A small pump chip has open air grooves in its top face, and something must close them. The grooves are 1.1 mm wide and carry between -0.5 and +1 bar.

The chip's top is polypropylene, 24 × 14 mm. Seen from above, with the air ports' end at x = 0 and the middle line at y = 0, the corner at (24, 7) is cut off by 2.5 mm and all corners are rounded by 1.7 mm. The cover must not stand out over this outline, as the chip drops into a close pocket.

At (17, -4.3) an inlet socket passes through: its stem is 2.6 mm thick, and its 4.6 mm flange comes to rest on the cover. The joint has to be airtight without glue, which could creep into the grooves. We need 300 a year.

No glue means welding, and welding means the same plastic as the chip, so this is a polypropylene sheet. It is flat and has one hole. At 300 a year a mould would not pay, so I cut it from sheet stock by laser.

Half a millimetre is ample over such narrow grooves. At 1 bar the stress across 1.1 mm is 0.1 × 1.1² / (2 × 0.5²) = 0.24 MPa, and the sheet stays flat enough to handle and to weld.

The outline repeats the chip's, cut corner included, so the film shows at a glance which way it lies. The hole is 2.8 mm: the socket's stem passes with 0.1 mm all round, and the flange still covers the edge by 0.9 mm.

CAD program (build123d, mm):

```python
"""Chip film."""

from build123d import *

CHIP_L = 24
CHIP_W = 14
FILM_T = 0.5
INLET = (17, -4.3)


def block(xs, ys, radius=0, mode=Mode.ADD):
    """A rectangle between two x and two y."""
    with Locations((sum(xs) / 2, sum(ys) / 2)):
        size = abs(xs[1] - xs[0]), abs(ys[1] - ys[0])
        RectangleRounded(*size, radius, mode=mode) if radius else Rectangle(*size, mode=mode)


def chip_plan(play=0):
    with BuildSketch() as plan:
        block((-play, CHIP_L + play), (-CHIP_W / 2 - play, CHIP_W / 2 + play))
        chamfer(plan.vertices().sort_by_distance((CHIP_L, CHIP_W, 0))[0], 2.5)  # it goes in one way only
        fillet(plan.vertices(), 1.7)
    return plan.sketch


with BuildPart() as film:
    extrude(chip_plan(), FILM_T)
    with Locations(INLET):
        Hole(2.8 / 2)

result = film.part
```
